Two of these, side by side and 4.2 mm apart, carry each finger of a prosthetic hand: 1,600 a year. Take the knuckle pivot as origin, X to the fingertip, Y to the back of the hand, in mm.

A plastic drum with 4.55 spigots sits on the pivot. Steel spacers with 2.03 spigots sit at (0.6, 6.6) and (−8.9, −5.4). Toward the wrist the piece slides into a nylon block's slot, 1.3 wide, 15 high and closed at X −17.95, where 2 mm pins cross at (−13.5, 4.6) and (−15.8, −5.4). The finger turns round it in a slot that clears R9.3. A 2 mm pin in the finger, 6.6 from the pivot, moves from 211° (open) to 123° (closed), and both ends of that travel must be stopped here. A knock bends the finger back with 1.6 N m. Sweat and washing.

The knock decides the material. 1,600 / 6.6 is 242 N on the stop pin, or 121 N a plate; on a 2 mm pin and 1 mm of thickness that is 61 MPa. Hard 301 stainless takes this easily at 1 mm, and fits the 1.3 mm slot.

The head is R9, inside the finger's 9.3. An arc slot 2.3 mm wide guides the stop pin, and its ends set the travel; 1.25 mm of steel remains outside it. A second arc slot, 3 mm wide, lightens the front of the head. The shank is 14.6 mm high and ends at X −17.8.

The laser cuts the outline and slots. The drum's hole (4.5 mm) and the spacers' (2 mm) need a press fit, so they are drilled in a jig and reamed; the cross pins get 2.05 mm. Tumbling takes off the burrs. The plate is symmetrical through its thickness, so one part serves both sides.

CAD program (CadQuery, mm):

```python
"""Knuckle plate."""

import math
import cadquery as cq

KNUCKLE_RANGE = (-3, 85)
THUMB_RANGE = (-3, 48)
RUN = 0.05  # of a pin in its bore in steel
PLATE_T = 1
PLATE_R = 9
BIG_PIN = 2
STOP_R, STOP_ANGLE, STOP_SLOT = 6.6, 208, 2.3  # the stop pin in its segment, and the width of its arc slot
WINDOW, WINDOW_W = (5.8, -60, 40), 3  # an arc slot that lightens the head of each plate: radius, first and last angle
SHANK_LENGTH, SHANK_H, SHANK_CORNER, SHANK_FILLET = 17.8, 14.6, 1.5, 1
ANCHOR_R, ANCHOR_ANGLE = 6.6, 85  # the upper spacer: radius and angle about the pivot
TURN_AT = (-8.9, -5.4)
SHANK_HOLES = [(-13.5, 4.6), (-15.8, -5.4)]
DRUM_SPIGOT = 4.5


def polar(r, angle, about=(0, 0)):
    return about[0] + r * math.cos(math.radians(angle)), about[1] + r * math.sin(math.radians(angle))


def belt(circles):
    """The arcs of a taut outline that runs anticlockwise round circles (x, y, r), hollow where r is negative: centre, r, first point, last point."""
    normals = [math.degrees(math.atan2(v - y, u - x) - math.acos((r - s) / math.dist((x, y), (u, v))))
               for (x, y, r), (u, v, s) in zip(circles, circles[1:] + circles[:1])]
    return [((x, y), r, polar(r, normals[k - 1], (x, y)), polar(r, normals[k], (x, y))) for k, (x, y, r) in enumerate(circles)]


def belt_sketch(circles):
    arcs = belt(circles)
    sketch = cq.Workplane("XY").moveTo(*arcs[-1][3])
    for _, _, first, last in arcs:
        sketch = sketch.lineTo(*first).tangentArcPoint(last, relative=False)
    return sketch.close()


def arc_slot(r, first, last, width):
    """A cutter for a round-ended slot along an arc about the pivot."""
    inner, outer, middle = r - width / 2, r + width / 2, (first + last) / 2
    return (
        cq.Workplane("XY")
        .moveTo(*polar(outer, first))
        .threePointArc(polar(outer, middle), polar(outer, last))
        .tangentArcPoint(polar(inner, last), relative=False)
        .threePointArc(polar(inner, middle), polar(inner, first))
        .tangentArcPoint(polar(outer, first), relative=False)
        .close()
        .extrude(PLATE_T)
    )


def knuckle_range(thumb):
    """Angles of the first segment on its plates: open and closed."""
    return THUMB_RANGE if thumb else KNUCKLE_RANGE


def stop_slot(thumb):
    """The middle line of the plate's arc slot, whose ends the stop pin meets: radius, first and last angle."""
    inset = math.degrees((STOP_SLOT - BIG_PIN) / 2 / STOP_R)
    opened, closed = knuckle_range(thumb)
    return STOP_R, STOP_ANGLE - closed + inset, STOP_ANGLE - opened - inset


def plate_outline():
    y = SHANK_H / 2 + SHANK_FILLET
    half = [(-math.sqrt((PLATE_R + SHANK_FILLET) ** 2 - y**2) - 0.1, y, -SHANK_FILLET), (SHANK_CORNER - SHANK_LENGTH, SHANK_H / 2 - SHANK_CORNER, SHANK_CORNER)]
    return [(0, 0, PLATE_R), *half, *((x, -y, r) for x, y, r in half[::-1])]


PILLARS = [polar(ANCHOR_R, ANCHOR_ANGLE), TURN_AT]
PLATE_HOLES = [((0, 0), DRUM_SPIGOT), *((at, BIG_PIN) for at in PILLARS), *((at, BIG_PIN + RUN) for at in SHANK_HOLES)]
thumb = False

plate = belt_sketch(plate_outline()).extrude(PLATE_T)
for middle, width in ((stop_slot(thumb), STOP_SLOT), (WINDOW, WINDOW_W)):
    plate = plate.cut(arc_slot(*middle, width))
for at, d in PLATE_HOLES:
    plate = plate.cut(cq.Workplane("XY").pushPoints([at]).circle(d / 2).extrude(PLATE_T))

result = plate
```
